Soft lining for a rigid forearm trough, removable for washing; 300 a year. Measure from the open elbow end along the trough's inside floor. The inside is 269 long, about 97 wide at the elbow and 53 at the closed hand end, measured where floor and side would meet. The sides lean out 20°, with about R28 along the floor at the elbow, falling to R8 at the hand. They stand 65 high between about 62 and 136, slope to about 25 at the elbow, and drop to 8 from about 189 to the hand end. A 22 mm post rises at 229. A 30 mm grip with a wider hand plate slides over it, down to 8 above the floor, and one M4 screw holds it. Strap slots, 56 x 8, lie in both sides at 108, 43 above the floor. Forearms press with up to 150 N, and skin, sweat and disinfectant touch it every day. The heel of the hand rests just before the post.

Skin contact and daily wiping ask for a closed surface, so I use integral-skin foam, poured into a shut mould. Sheet foam would need seams in a trough that curves and narrows, and seams hold dirt.

The lining is 5 mm thick on floor and sides, enough to spread an elbow's pressure without lifting the arm much. Near the hand it fills the shallow end up to the edge, 8 mm above the trough's floor, with a 45° step. The hand then rests on a flat cushion and not against a rim.

The outside copies the trough, so the pad locates itself, and hook and loop tape holds it down. The tape is about 2.5 thick when closed and would lift a plain pad by as much, so the underside has a pocket for it, 36 x 21 and 2.5 deep, across the floor at 255, where the foam is 8 thick and 5.5 stays over the tape. Under the forearm a pocket would leave only 2.5 of foam, so no tape goes there; the strap in its slots and the grip's foot, which stands on the pad, keep the rest down. Slots in line with those of the trough pass the strap, made by two slides in the mould. A 22.4 hole slips over the post. The grip is wider than that hole, so its screw and the grip come off first, and the strap is drawn out; then the pad lifts straight off.

CAD program (CadQuery, mm):

```python
"""Pad. Lines the cradle (the trough), and fills its nose under the hand.

The origin lies 162 from the open elbow end and 3 below the trough's inside floor; y runs toward the hand, z up.
"""

import math
import cadquery as cq

CRADLE_NEAR, CRADLE_NOSE, NOSE_T, NOSE_START = -162, 110, 11, 36
CRADLE_T, CRADLE_FLOOR = 3, 8  # the shell alone, and with its pad
TROUGH_NEAR, TROUGH_FAR, TROUGH_LEAN = (52, 32), (28, 11), 20  # half width at the floor and radius of the bilge; the ears lean out
KNEE_H, EAR_H, EAR_Y0, EAR_Y1 = 32, 68, -104, -8
STRAP_Y, STRAP_H, STRAP_L, STRAP_W = -54, 46, 56, 8  # slots for a 50 mm strap
GRIP_Y = 67
CORE_D = 22
TAPE_Y, TAPE_W, TAPE_L, TAPE_DEEP = 93, 36, 21, 2.5  # pocket for the hook and loop tape, under the thick foam beyond the post


def tan(angle):
    return math.tan(math.radians(angle))


def rounded_outline(points, plane="XY", origin=(0, 0, 0)):
    """A pending wire through points (x, y) or (x, y, corner radius)."""
    corners = [cq.Vector(p[0], p[1], 0) for p in points]
    face = cq.Face.makeFromWires(cq.Wire.makePolygon(corners, close=True))
    for p, corner in zip(points, corners):
        if len(p) > 2:
            vertex = min(face.Vertices(), key=lambda v: (v.Center() - corner).Length)
            face = face.fillet2D(p[2], [vertex])
    workplane = cq.Workplane(plane, origin=origin)
    return workplane.add(face.outerWire().moved(workplane.plane.location)).toPending()


def both_sides(points):
    """The right half of an outline, with its mirror image."""
    return points + [(-p[0], *p[1:]) for p in points[::-1]]


def trough(wall):
    """The room inside the cradle, at wall from its outside, as a filled boat that stands higher than its ears."""
    top, ends = EAR_H + 10, ((CRADLE_NEAR - 20, TROUGH_NEAR), (CRADLE_NOSE + 2, TROUGH_FAR))
    sections = []
    for y, (half, r) in ends:
        x = half - wall * tan(45 - TROUGH_LEAN / 2)
        section = both_sides([(x, wall, r - wall), (x + (top - wall) * tan(TROUGH_LEAN), top)])
        sections.append(rounded_outline(section, "XZ", (0, y, 0)).val())
    plan = both_sides([(110, CRADLE_NEAR - 10 - wall), (110, EAR_Y1 + 10), (24, CRADLE_NOSE, 22)])
    walls = rounded_outline(plan, origin=(0, 0, -1)).offset2D(-wall).extrude(top + 2, taper=-3)
    return cq.Workplane(obj=cq.Solid.makeLoft(sections, True)).intersect(walls)


def ears():
    """The cradle's outline from the side, drawn across it."""
    side = [(CRADLE_NEAR, -1), (CRADLE_NOSE + 5, -1), (CRADLE_NOSE + 5, NOSE_T), (EAR_Y1 + 17, NOSE_T, 22), (EAR_Y1 + 4, EAR_H, 28), (EAR_Y0 - 4, EAR_H, 22), (CRADLE_NEAR + 2, KNEE_H - 4, 25)]
    return rounded_outline(side, "YZ").extrude(100, both=True)


def strap_slots():
    return (
        cq.Workplane("XY")
        .box(240, STRAP_L, STRAP_W)
        .edges("|X")
        .fillet(2.5)
        .translate((0, STRAP_Y, STRAP_H))
    )


CORE_HOLE = CORE_D + 0.4

# the hollow ends in a slope up to the nose
slope = cq.Plane(origin=(0, NOSE_START, NOSE_T), xDir=(1, 0, 0), normal=(0, -1, 1))
hollow = trough(CRADLE_FLOOR).intersect(
    cq.Workplane(slope).box(400, 600, 400, centered=(True, True, False))
)

pad = (
    trough(CRADLE_T)
    .intersect(ears())
    .cut(hollow)
    .cut(strap_slots())
    .cut(cq.Workplane("XY", origin=(0, GRIP_Y, 0)).circle(CORE_HOLE / 2).extrude(200, both=True))
    # the box's lower half lies below the pad
    .cut(cq.Workplane("XY", origin=(0, TAPE_Y, CRADLE_T)).box(TAPE_W, TAPE_L, 2 * TAPE_DEEP))
)

result = pad
```
